We need the playing surface for a guitar neck, 400 a year. It is glued to a flat maple face that is 41.9 mm wide at the nut and 56 at the heel, 464.7 mm further on. Measure everything from the nut's front edge.

Fret n lies at 647.7 x (1 - 2^(-n/12)), for 22 frets. The wire has a tang 1.7 deep and 0.5 thick, 0.9 over its barbs. The nut is 4 mm thick and stands behind the datum, its foot 3 mm above the glue face. Behind it the neck sweeps down to the headstock on a 25 mm radius, centred 29.3 mm behind the datum and 17.5 above the glue face. The saddles set the strings on a 406 mm radius. Position markers are plastic rod, 6.35 mm for the face and 2 mm for the side. A pickup begins 480 mm from the datum, and a pickguard passes 1 mm under the glue plane beyond the heel.

Steel strings and fingertips rub it for years, with sweat and dry winters.

Rubbing strings and sweat call for a dense, oily wood, so this is rosewood, left bare. It is 6 mm thick in the middle and about 5 at the heel's edges, because the top follows the strings' 406 mm radius.

Fret 22 falls at 465.9 mm, 1.2 past the end of the heel. The board therefore runs on to 472 mm, which still leaves 8 to the pickup.

A router cuts the radius, the outline and the face's marker holes; the side ones are drilled in a jig. A slitting saw makes the fret slots 0.6 wide, so the barbs bite 0.15 into each wall. The slots are 2 deep and follow the radius, which clears the 1.7 tang and leaves at least 3 mm of wood below. Marker holes are 0.05 over the rod for glue. The nut sits in a 4 mm groove, with board left behind it to back it up before the end sweeps down to the headstock.

The model, in CadQuery:

```python
"""Fingerboard.

Y runs toward the head from the first string's saddle: the nut's front edge lies at Y 648.7, and the glue face at Z 3.5."""

from math import atan, degrees, sqrt
import cadquery as cq

SCALE, FRETS, SET_BACK = 647.7, 22, 1  # the first string's saddle stands back from the scale's end
NUT_Y = SCALE + SET_BACK
POCKET_DEPTH = 18
NUT_W = 41.9
HEEL_W = 56
HEEL_Y = 184
BOARD_R, BOARD_T, BOARD_TOP, BOARD_Y, BOARD_END_R = 406, 6, 9.5, (176.5, 660), 2
GLUE_Z = BOARD_TOP - BOARD_T
HEAD_T, SCOOP_Y, SCOOP_R = 14, 678, 25
HEAD_Z = HEAD_T - POCKET_DEPTH  # the head's back is level with the heel's
FRET_SLOT_W, FRET_SLOT_DEPTH = 0.6, 2  # the standard sawn slot for a 0.5 tang that is 0.9 over its barbs
DOT_FRETS, DOT_D, DOT_T, DOT_PAIR = (3, 5, 7, 9, 15, 17, 19, 21), 6.35, 2, 25
SIDE_DOT_D, SIDE_DOT_L, SIDE_DOT_Z, SIDE_DOT_PAIR, GLUE_GAP = 2, 3, GLUE_Z + 2.5, 6, 0.05
NUT_T = 4
NUT_FLOOR = 6.5


def fret_y(n):
    return SET_BACK + SCALE * 2 ** (-n / 12)


def half_width(y):
    return (NUT_W + (HEEL_W - NUT_W) * (NUT_Y - y) / (NUT_Y - HEEL_Y)) / 2


def board_z(x):
    return BOARD_TOP - BOARD_R + sqrt(BOARD_R**2 - x**2)


BETWEEN = {n: (fret_y(n) + fret_y(n - 1)) / 2 for n in (*DOT_FRETS, 12)}
DOTS = [(0, BETWEEN[n]) for n in DOT_FRETS] + [(s * DOT_PAIR / 2, BETWEEN[12]) for s in (-1, 1)]
TAPER = degrees(atan((HEEL_W - NUT_W) / 2 / (NUT_Y - HEEL_Y)))
SIDE_DOTS = [cq.Location((-half_width(y), y, SIDE_DOT_Z), (0, -90, -TAPER))
             for y in [BETWEEN[n] for n in DOT_FRETS] + [BETWEEN[12] + s * SIDE_DOT_PAIR / 2 for s in (-1, 1)]]


def barrel(radius):
    return cq.Workplane("XZ", origin=(0, 0, BOARD_TOP - BOARD_R)).circle(radius).extrude(-700)


scoop = cq.Workplane("YZ").center(SCOOP_Y, HEAD_Z + SCOOP_R).circle(SCOOP_R).extrude(70, both=True)

fret_slots = (
    cq.Workplane("XY", origin=(0, 0, BOARD_TOP))
    .pushPoints([(0, fret_y(n)) for n in range(1, FRETS + 1)])
    .box(80, FRET_SLOT_W, 10)
    .cut(barrel(BOARD_R - FRET_SLOT_DEPTH))
)

nut_slot = (
    cq.Workplane("XY", origin=(0, NUT_Y + NUT_T / 2, NUT_FLOOR))
    .box(60, NUT_T, 10, centered=(True, True, False))
)

board = (
    cq.Workplane("XY", origin=(0, 0, GLUE_Z))
    .polyline([(s * half_width(BOARD_Y[k]), BOARD_Y[k]) for s, k in ((-1, 0), (1, 0), (1, 1), (-1, 1))])
    .close()
    .extrude(BOARD_T + 1)
    .edges("|Z").edges("<Y").fillet(BOARD_END_R)
    .intersect(barrel(BOARD_R))
    .cut(scoop)
    .cut(fret_slots)
    .cut(nut_slot)
)

result = (
    board.copyWorkplane(cq.Workplane("XY"))
    .pushPoints([(x, y, board_z(x) + 1) for x, y in DOTS])
    .hole(DOT_D + GLUE_GAP, DOT_T + 1)
    .pushPoints(SIDE_DOTS)
    .hole(SIDE_DOT_D + GLUE_GAP, SIDE_DOT_L)
)
```
